This part carries the steering stem of a small robot bicycle between its two side plates. Datum: front axle centre. The steering axis passes through it and leans back 9°; "up" is along that axis.

- Two flanged ball bearings, 5 x 11 x 5 mm, flange 12.5 x 1 mm: lower flange face 43.5 mm up, upper flange face 61.7 mm up.
- Side plates: inner faces 16 mm either side of centre. Each has a groove 29.2 x 6.2 mm, 1.5 mm deep, square to the axis, 53.7 mm up, from 5.1 mm ahead to 24.1 mm behind it. In it are 3 mm holes 1.5 mm ahead and 6.5 mm behind, for 2.5 x 8 mm tapping screws.
- A servo and its mount fill the middle from 20.8 mm behind the datum, measured horizontally; below a height of 58 mm, the outer 4 mm on each side stay free to 35 mm.
- Load: 104 N rearward at the datum, square to the axis, when it hits a wall.
- Indoor use; 300 a year.

The wall knock decides the shape. About the groove it makes 104 × 53.7 = 5,585 N mm. Two screws a side, 8 mm apart, would each take about 350 N, and their 0.5 mm of play in the holes would let the block tilt by 3.6°. So each side has a key 29 × 6 mm, 1.5 mm high. With 0.2 mm of play over 29 mm it holds the lean within 0.4°. Arms 4 mm thick carry the keys rearward beside the servo.

At 300 a year I print it in resin, which needs no mould. One bore runs straight through for both bearings and is reamed to 10.97 mm, so the 11 mm rings press in and stay in line. The flanges stop on the underside and in a recess at the top. The lower ring pushes with about 466 N on 11 × 4 mm of wall, or 11 MPa, which resin bears. The 2 mm screw pilots are 8 mm deep and end 4 mm short of the bore.

The part in FreeCAD (millimetres):

```python
"""Head block. Its origin is the front axle's centre; x points to the rear and z is vertical, so the steering axis leans 9° back from z."""

import FreeCAD as App
import Part
from FreeCAD import Vector
from math import radians, tan

LEAD_IN = 0.3
WHEELBASE = 160
WHEEL_D = 65
AXLE_Z = WHEEL_D / 2
FRONT_X = -WHEELBASE / 2
BEARING_SEAT = 10.97
BEARING_FLANGE_D = 12.5
FRAME_W, PLATE_T = 38, 3
OUTER_Y = FRAME_W / 2
INNER_Y = OUTER_Y - PLATE_T
TOP_Z = 93.5
SCREW_PILOT = 2
PILOT_DEPTH = 8
RAKE = 9
HEAD = App.Placement(Vector(FRONT_X, 0, AXLE_Z), App.Rotation(Vector(0, 1, 0), RAKE))
NOSE_FRONT, NOSE_REAR, NOSE_UNDER, NOSE_SEAT = -7.5, 14, 44.5, 60.7
NOSE_SCREWS, NOSE_SCREW_H = (-1.5, 6.5), 53.7
KEY_FRONT, KEY_L, KEY_W, KEY_H, ARM_W, ARM_T = -5, 29, 6, 1.5, 8, 4


def on_head(along, up):
    """(x, z) of a point of the raked nose, from the ground midway between the wheels."""
    point = HEAD.multVec(Vector(along, 0, up))
    return point.x, point.z


def nose_screws():
    return [on_head(along, NOSE_SCREW_H) for along in NOSE_SCREWS]


def head_key(y, thickness, more=0):
    """The key from y on, that much wider and longer, round the front axle's centre."""
    length, width = KEY_L + more, KEY_W + more
    corner = Vector(KEY_FRONT - more / 2, y, NOSE_SCREW_H - width / 2)
    key = Part.makeBox(length, thickness, width, corner)
    corners = [e for e in key.Edges if e.BoundBox.YLength > thickness / 2]
    key = key.makeFillet(1 + more / 2, corners)
    return key.rotated(Vector(0, 0, 0), Vector(0, 1, 0), RAKE)


def nose_outline():
    """Top front, bottom front and bottom rear corner of the nose."""
    x, z = on_head(NOSE_FRONT, NOSE_UNDER)
    return [(x + (TOP_Z - z) * tan(radians(RAKE)), TOP_Z), (x, z), on_head(NOSE_REAR, NOSE_UNDER)]


def shifted(points, x, z):
    return [(px - x, pz - z) for px, pz in points]


def rims(part, radius):
    """The circular edges of that radius."""
    return [e for e in part.Edges if isinstance(e.Curve, Part.Circle) and abs(e.Curve.Radius - radius) < 1e-4]


outline = nose_outline()
corners = shifted(outline + [(outline[-1][0], TOP_Z)], FRONT_X, AXLE_Z)
points = [Vector(x, -INNER_Y, z) for x, z in corners]
block = Part.Face(Part.makePolygon(points + points[:1])).extrude(Vector(0, 2 * INNER_Y, 0))

steering = HEAD.Rotation.multVec(Vector(0, 0, 1))
block = block.cut(Part.makeCylinder(BEARING_FLANGE_D / 2 + LEAD_IN, 5, steering * NOSE_SEAT, steering))
block = block.cut(Part.makeCylinder(BEARING_SEAT / 2, NOSE_SEAT, Vector(0, 0, 0), steering))
block = block.makeChamfer(LEAD_IN, rims(block, BEARING_SEAT / 2))

arms = [head_key(y, ARM_T, ARM_W - KEY_W) for y in (-INNER_Y, INNER_Y - ARM_T)]
block = block.multiFuse(arms).removeSplitter()
keys = [head_key(y, KEY_H) for y in (-INNER_Y - KEY_H, INNER_Y)]
block = block.multiFuse(keys).removeSplitter()
faces = sorted(block.Faces, key=lambda face: face.CenterOfMass.y)
block = block.makeChamfer(LEAD_IN, [edge for k in (0, -1) for edge in faces[k].Edges])

for x, z in shifted(nose_screws(), FRONT_X, AXLE_Z):
    for side in (-1, 1):
        start = Vector(x, side * (INNER_Y + KEY_H), z)
        block = block.cut(Part.makeCylinder(SCREW_PILOT / 2, PILOT_DEPTH, start, Vector(0, -side, 0)))

result = block
Part.show(result)
```
